Inside the stern half of an ROV's round hull, one part must carry three boards and a heat sink, and come out in one go. Thirty a year.

Datum: hull axis and the end face of the middle ring's spigot; y up, z aft. The spigot's bore is 80 mm, and its face has M3 threads at radius 43.5, at 25°, 155°, 205° and 335°. A 7 mm driver must reach them from the stern. The tube round the tray is 97 mm inside. From z 64 to 92 an end flange with a 91 mm bore can support the free end. Flange and tube are drawn off aft before the tray goes in or out.

Boards (holes): 62 × 72 mm (54 × 64), 40 × 40 (34 × 34), 29 × 40 (23 × 34), on 2.2 mm screws. The heat sink's 44 mm wide plate lies under y −22, from z 80 to 90, with 3 mm thread-forming screws at x ±16, z 85. The sink runs on aft of the tray; with its six speed controllers it weighs about 90 g, centred at z 108. A leak probe's lead must pass forward along the bottom. Dry air, handling knocks.

The boards need 112 mm of length end to end, more than the tube section offers, so the deck starts 28 mm inside the spigot's bore and runs to z 90. The large board goes forward, and the two small ones sit side by side behind it.

PA12 from nylon powder suits a one-piece frame with a deck, ribs and twelve board posts. The deck is 3 mm thick with its top at y −16, which leaves the taller room above for parts and leads. A 4 mm U-shaped yoke screws to the spigot, open at the top for cables.

Two ribs, which reach 12 mm below the deck at the yoke, stiffen it. At the free end a cross bar, 10 × 6 mm, carries the heat sink. Its two feet stand in the end flange with 0.4 mm of play, and catch the free end once it has dropped by about 0.6 mm. Upward nothing stops it: there the tray is a cantilever from the yoke. The heat sink's weight gives 0.09 kg × 9.81 × 0.108 m = 0.095 N m, boards and tray about 0.03 more. Shared by the yoke's two arms, 8 × 4 mm, that is 3 MPa, against some 45 for PA12, so an upward knock of ten times the weight still holds.

The bar is 71 mm wide: a 7 mm driver passes its ends and over the feet to the lower screws. A slot in the yoke passes the probe's lead.

The model, in FreeCAD:

```python
"""Rear tray."""

import math
import FreeCAD as App
import Part
from FreeCAD import Vector

M3_CLEAR = 3.4
M3_PILOT = 2.4
BOARD_PILOT = 1.7
MID_BORE = 80
FLANGE_BORE = 91
TRAY_R, TRAY_TOP, TRAY_T, DECK_T, BOSS_D, BOSS_H = 47, 25, 4, 3, 5.5, 4
TRAY_SCREW_R = 43.5
TRAY_SCREW_AT = (25, 155, 205, 335)
TRAY_FOOT_R = FLANGE_BORE / 2 - 0.4  # the tray's free end stands in the end flange
REAR_DECK, REAR_DECK_W, SHELF_W, SHELF_END = -16, 66, 62, -28
BAR_W, BAR_L, BAR_T, BAR_FOOT_X, BAR_FOOT_H, RIB_X, RIB_H = 71, 10, 6, 25, 8, 21, 15  # a driver of 7 passes the bar's ends and over its feet to the lower tray screws
POWER_HOLES = (54, 64)
POWER_AT = 10
COMPUTER_SIZE, COMPUTER_HOLES, COMPUTER_AT = (40, 40), (34, 34), (-15.5, 68)
MODEM_HOLES = (23, 34)
MODEM_AT = (21, 68)
BOARD_GAP = 2  # the heat sink's fins butt on the tray's end, this far behind the boards
DECK_END = COMPUTER_AT[1] + COMPUTER_SIZE[1] / 2 + BOARD_GAP
SINK_SCREW_X = 16
UP = Vector(0, 1, 0)  # out of the deck


def polar(r, angle):
    return r * math.cos(math.radians(angle)), r * math.sin(math.radians(angle))


def grid(size):
    return [(i * size[0] / 2, j * size[1] / 2) for i in (-1, 1) for j in (-1, 1)]


SINK_SCREWS = [(s * SINK_SCREW_X, DECK_END - BAR_L / 2) for s in (-1, 1)]
REAR_POSTS = [(at[0] + x, at[1] + z) for at, holes in (((0, POWER_AT), POWER_HOLES), (COMPUTER_AT, COMPUTER_HOLES), (MODEM_AT, MODEM_HOLES)) for x, z in grid(holes)]


def tray_yoke(deck):
    """The U that screws to a spigot's end, open above the deck."""
    inner_r = MID_BORE / 2 - 1
    outer_x = math.sqrt(TRAY_R**2 - TRAY_TOP**2)
    inner_x = math.sqrt(inner_r**2 - TRAY_TOP**2)
    deck_x = math.sqrt(inner_r**2 - deck**2)
    a, b = Vector(outer_x, TRAY_TOP, 0), Vector(-outer_x, TRAY_TOP, 0)
    c, d = Vector(-inner_x, TRAY_TOP, 0), Vector(-deck_x, deck, 0)
    e, f = Vector(deck_x, deck, 0), Vector(inner_x, TRAY_TOP, 0)
    outline = Part.Wire([
        Part.Arc(a, Vector(0, -TRAY_R, 0), b).toShape(),
        Part.LineSegment(b, c).toShape(),
        Part.Arc(c, Vector(-inner_r, 0, 0), d).toShape(),
        Part.LineSegment(d, e).toShape(),
        Part.Arc(e, Vector(inner_r, 0, 0), f).toShape(),
        Part.LineSegment(f, a).toShape(),
    ])
    yoke = Part.Face(outline).extrude(Vector(0, 0, TRAY_T))
    screws = [Part.makeCylinder(M3_CLEAR / 2, TRAY_T, Vector(*polar(TRAY_SCREW_R, angle), 0)) for angle in TRAY_SCREW_AT]
    return yoke.cut(screws)


bar, under = DECK_END - BAR_L, REAR_DECK - DECK_T

shelf = Part.makeBox(SHELF_W, DECK_T, -SHELF_END, Vector(-SHELF_W / 2, under, SHELF_END))
main_deck = Part.makeBox(REAR_DECK_W, DECK_T, DECK_END, Vector(-REAR_DECK_W / 2, under, 0))
board_l = COMPUTER_SIZE[1] + BOARD_GAP
board_deck = Part.makeBox(BAR_W, DECK_T, board_l, Vector(-BAR_W / 2, under, DECK_END - board_l))
deck = shelf.multiFuse([main_deck, board_deck])
for z in (POWER_AT - 22, POWER_AT + 16):
    window = Part.makeBox(36, DECK_T, 16, Vector(-18, under, z - 8))
    corners = [e for e in window.Edges if e.BoundBox.YLength > DECK_T / 2]
    deck = deck.cut(window.makeFillet(5, corners))

ribs = []
for x in (-RIB_X, RIB_X):  # ribs under the deck
    points = [(under, SHELF_END), (under, bar), (REAR_DECK - BAR_T, bar), (REAR_DECK - RIB_H, TRAY_T), (REAR_DECK - RIB_H, 0), (under - 1, SHELF_END)]
    profile = Part.makePolygon([Vector(x - 1, y, z) for y, z in points + points[:1]])
    ribs.append(Part.Face(profile).extrude(Vector(2, 0, 0)))

# cross bar: it carries the heat sink, and its two feet stand in the end flange
foot_y = REAR_DECK - BAR_T - BAR_FOOT_H
feet = Part.makeBox(2 * TRAY_R, BAR_FOOT_H, BAR_L, Vector(-TRAY_R, foot_y, bar))
feet = feet.cut(Part.makeBox(2 * BAR_FOOT_X, BAR_FOOT_H, BAR_L, Vector(-BAR_FOOT_X, foot_y, bar)))
feet = feet.common(Part.makeCylinder(TRAY_FOOT_R, BAR_L, Vector(0, 0, bar)))
cross_bar = Part.makeBox(BAR_W, BAR_T, BAR_L, Vector(-BAR_W / 2, REAR_DECK - BAR_T, bar))

bosses = [Part.makeCylinder(BOSS_D / 2, BOSS_H, Vector(x, REAR_DECK, z), UP) for x, z in REAR_POSTS]
tray = tray_yoke(REAR_DECK).multiFuse([deck, cross_bar] + feet.Solids + ribs + bosses).removeSplitter()

holes = [Part.makeCylinder(M3_PILOT / 2, BAR_T, Vector(x, REAR_DECK - BAR_T, z), UP) for x, z in SINK_SCREWS]
holes += [Part.makeCylinder(BOARD_PILOT / 2, BOSS_H + DECK_T, Vector(x, under, z), UP) for x, z in REAR_POSTS]

# way for the leak probe's lead
slot_y, slot_r = under - RIB_H / 2 - 2, RIB_H / 2
slot_x = (2 * RIB_X - 10) / 2 - slot_r
a, b = Vector(-slot_x, slot_y - slot_r, 0), Vector(slot_x, slot_y - slot_r, 0)
c, d = Vector(slot_x, slot_y + slot_r, 0), Vector(-slot_x, slot_y + slot_r, 0)
slot = Part.Wire([
    Part.LineSegment(a, b).toShape(),
    Part.Arc(b, Vector(slot_x + slot_r, slot_y, 0), c).toShape(),
    Part.LineSegment(c, d).toShape(),
    Part.Arc(d, Vector(-slot_x - slot_r, slot_y, 0), a).toShape(),
])
holes.append(Part.Face(slot).extrude(Vector(0, 0, TRAY_T)))

result = tray.cut(holes)
Part.show(result)
```
